A palletizing robot keeps its wrist level by a linkage along the forearm, and this is the link between a plate at the elbow and an ear on the wrist. Its two pivots are parallel and 845 mm apart. The ear's face and the plate's boss lie in planes 48 mm apart, and the link's ends run between them, centred 24 mm from each. A 25 mm pin enters from the ear at one end and from the plate's boss, on the opposite side, at the other; each carries two 32005 taper roller bearings (25 x 47 x 15 mm). The link pushes or pulls with about 1.5 kN and moves with the arm, so each kilogram counts. Cardboard dust is everywhere. The line needs 300 a year.

Buckling is the case to check, as 1.5 kN hardly stresses a rod of this length. An I section of 46 by 26 mm with an 8 mm web has about 28,000 mm⁴ in its weaker direction, so it buckles at over 20 kN with E = 70 GPa. That allows aluminium, which the moving arm wants. A356-T6 can be sand-cast in one piece with its eyes, and the recesses on both sides then cost only their shape in the pattern.

The eyes are 44 mm wide, which leaves 2 mm to each neighbour, and 72 mm across, for a 70 mm cap with its screws. Each eye is bored in steps from its cap's side: O-ring groove, bearing bore 0.04 mm tight, room for the cage and seal bore. As the pins enter from opposite sides, one eye is bored from above and the other from below.

CAD program (FreeCAD, mm):

```python
"""Front rod."""

import math
import FreeCAD as App
import Part
from FreeCAD import Vector

FOREARM = 845


def polar(radius, angle, origin=(0, 0)):
    return (origin[0] + radius * math.cos(math.radians(angle)), origin[1] + radius * math.sin(math.radians(angle)))


DRAFT = 1.5
LEAD = 0.5
PITCH = {3: 0.5, 4: 0.7, 5: 0.8, 6: 1, 8: 1.25, 10: 1.5, 12: 1.75}
EYE = "eye"  # in an outline: it wraps a circle here; other entries are corners with their radius

# Bearing 32005 and its cap
OD = 47
BEARING_WIDTH = 15
CUP = 11.5
CAGE = 44
SEAL_OD = 42
CAP = 70
CAP_PCD = 59

SEAL_ROOM = 9
EDGE = 0.3
CAP_SCREWS = 6
CUP_FIT = 0.04  # off the bore of a bearing's cup (P7)
GLAND_W = 1.2
GLAND_DEEP = 2.4
SMALL_EYE = 44

# Rod of I section
WIDTH = 46
THICK = 26
RECESS = 27
WEB = 8
EYE_RIM = 2  # an eye is this much larger across than its cap


def outline(nodes, z, inset=0):
    """A wire of tangent lines and arcs at level z, counter-clockwise through rounded corners and round eyes."""
    wraps = [node[2] if EYE in node else 0 for node in nodes]
    headings = []
    for a, b, ra, rb in zip(nodes, [*nodes[1:], nodes[0]], wraps, [*wraps[1:], wraps[0]]):
        headings.append(math.degrees(math.atan2(b[1] - a[1], b[0] - a[0]) + math.asin((ra - rb) / math.dist(a[:2], b[:2]))))
    arcs = []
    for node, wrap, before, after in zip(nodes, wraps, [headings[-1], *headings], headings):
        turn = (after - before + 90) % 360 - 90
        run = node[2] * abs(math.tan(math.radians(turn) / 2))
        ends = (polar(wrap, before - 90, node), polar(wrap, after - 90, node)) if wrap else (polar(-run, before, node), polar(run, after, node))
        start, end = polar(inset, before + 90, ends[0]), polar(inset, after + 90, ends[1])
        bulge = math.dist(start, end) / 2 * math.tan(math.radians(turn) / 4)
        middle = polar(bulge, before + turn / 2 - 90, ((start[0] + end[0]) / 2, (start[1] + end[1]) / 2))
        arcs.append([Vector(*point, z) for point in (start, middle, end)])
    edges = []
    for arc, following in zip(arcs, [*arcs[1:], arcs[0]]):
        edges.append(Part.Arc(*arc).toShape())
        edges.append(Part.LineSegment(arc[2], following[0]).toShape())
    return Part.Wire(edges)


def box_nodes(x0, y0, x1, y1, radius):
    return [(x0, y0, radius), (x1, y0, radius), (x1, y1, radius), (x0, y1, radius)]


def slab(nodes, z0, z1, parting=None, edges=(0, 0), draft=DRAFT):
    """An outline cast between two levels, drafted away from the parting, with its lower and upper edges rounded."""
    parting = (z0 + z1) / 2 if parting is None else parting
    sections = [outline(nodes, z, abs(z - parting) * math.tan(math.radians(draft))) for z in sorted({z0, parting, z1})]
    body = Part.makeLoft(sections, True, True)
    for level, radius in zip((z0, z1), edges):
        if radius:
            body = body.makeFillet(radius, [e for e in body.Edges if all(abs(v.Z - level) < 1e-4 for v in e.Vertexes)])
    return body


def turned(profile):
    """A half section of (radius, z) points, revolved about Z."""
    points = [Vector(r, 0, z) for r, z in profile]
    face = Part.Face(Part.makePolygon([*points, points[0]]))
    return face.revolve(Vector(0, 0, 0), Vector(0, 0, 1), 360)


def boss(d, z0, z1):
    """A round cast boss, d across where it is nearest the parting."""
    parting = (z0 + z1) / 2
    wall = [(d / 2 - abs(z - parting) * math.tan(math.radians(DRAFT)), z) for z in (z0, parting, z1)]
    return turned([(0, z0), *wall, (0, z1)])


def on(at, z, side=1):
    """A place on a face at level z that looks up (1) or down (-1)."""
    return App.Placement(Vector(*at, z), App.Rotation(Vector(1, 0, 0), 0 if side > 0 else 180))


def circle(pcd, count, start=0):
    return [polar(pcd / 2, start + 360 * k / count) for k in range(count)]


def stepped_bore(*steps):
    """A through bore of (diameter, depth) steps under a face, each with its lead-in; a third figure gives another size of it."""
    profile, top = [(0, 0)], 0
    for d, depth, *other in steps:
        lead = other[0] if other else LEAD
        profile += [(d / 2 + lead, -top), (d / 2, -top - lead), (d / 2, -depth)]
        top = depth
    profile[-1:] = [(d / 2, LEAD - top), (d / 2 + LEAD, -top)]
    return turned([*profile, (0, -top)])


def tapped(m, depth, point=140):
    """A thread under a face; its tap drill goes three pitches deeper."""
    pitch = PITCH[m]
    core, drilled = round(m - pitch, 1) / 2, depth + 3 * pitch
    return turned([(0, 0), (m / 2, 0), (m / 2, -depth), (core, -depth), (core, -drilled), (0, -drilled - core * math.tan(math.radians(90 - point / 2)))])


def bearing_seat(face, width):
    """O-ring gland, bearing bore, room for the cage, seal bore and cap threads, all from the cap's side."""
    shoulder = width - SEAL_ROOM - (BEARING_WIDTH - CUP)
    tools = [stepped_bore((OD + 2 * GLAND_W, GLAND_DEEP), (OD - CUP_FIT, shoulder), (CAGE, width - SEAL_ROOM + LEAD, EDGE), (SEAL_OD, width))]
    tools += [tapped(4, 11).translated(Vector(*point, 0)) for point in circle(CAP_PCD, CAP_SCREWS)]
    return [tool.transformed(face.toMatrix()) for tool in tools]


def link_casting(eye, length, edge, recess, thick, web):
    """A rod of I section between two bearing eyes."""
    rod = slab(edge, -thick / 2, thick / 2, edges=(3, 3))
    rod = rod.cut(slab(recess, web / 2, thick / 2, thick / 2, (4, 0), draft=8))
    rod = rod.cut(slab(recess, -thick / 2, -web / 2, -thick / 2, (0, 4), draft=8))

    # Rims of the two recesses
    rims = [e for e in rod.Edges if all(abs(abs(v.Z) - thick / 2) < 1e-4 and abs(v.Y) < RECESS / 2 + 0.1 for v in e.Vertexes)]
    rod = rod.makeFillet(2, rims)

    # The seam of each eye faces away from the rod
    d = CAP + EYE_RIM
    near = boss(d, -eye / 2, eye / 2).rotated(Vector(0, 0, 0), Vector(0, 0, 1), 180)
    far = boss(d, -eye / 2, eye / 2).translated(Vector(length, 0, 0))
    rod = rod.fuse([near, far])

    # Sharp inside corners where the rod meets the eyes
    def on_eye(v):
        reach = min(math.hypot(v.X - x, v.Y) for x in (0, length))
        return abs(v.Z) < thick / 2 + 0.01 and d / 2 - 1 < reach < d / 2 + 0.01

    corners = [e for e in rod.Edges if 0 < e.CenterOfMass.x < length and all(on_eye(v) for v in e.Vertexes)]
    return rod.makeFillet(4, corners)


def levelling_rod_casting(length, eye):
    half, radius = WIDTH / 2, CAP / 2 - 1
    neck = CAP * 0.7
    edge = [(0, 0, radius, EYE), (neck, -half, 60), (length - neck, -half, 60), (length, 0, radius, EYE), (length - neck, half, 60), (neck, half, 60)]
    recess = box_nodes(neck + 5, -RECESS / 2, length - neck - 5, RECESS / 2, 8)
    return link_casting(eye, length, edge, recess, THICK, WEB)


rod = levelling_rod_casting(FOREARM, SMALL_EYE)
for x, side in ((0, 1), (FOREARM, -1)):
    rod = rod.cut(bearing_seat(on((x, 0), side * SMALL_EYE / 2, side), SMALL_EYE))

# Outer edges of the machined eye faces
rims = [e for e in rod.Edges if abs(abs(e.CenterOfMass.z) - SMALL_EYE / 2) < 1e-4 and CAP < e.BoundBox.XLength < CAP + 2 * EYE_RIM]
rod = rod.makeChamfer(LEAD, rims)

result = rod
Part.show(result)
```
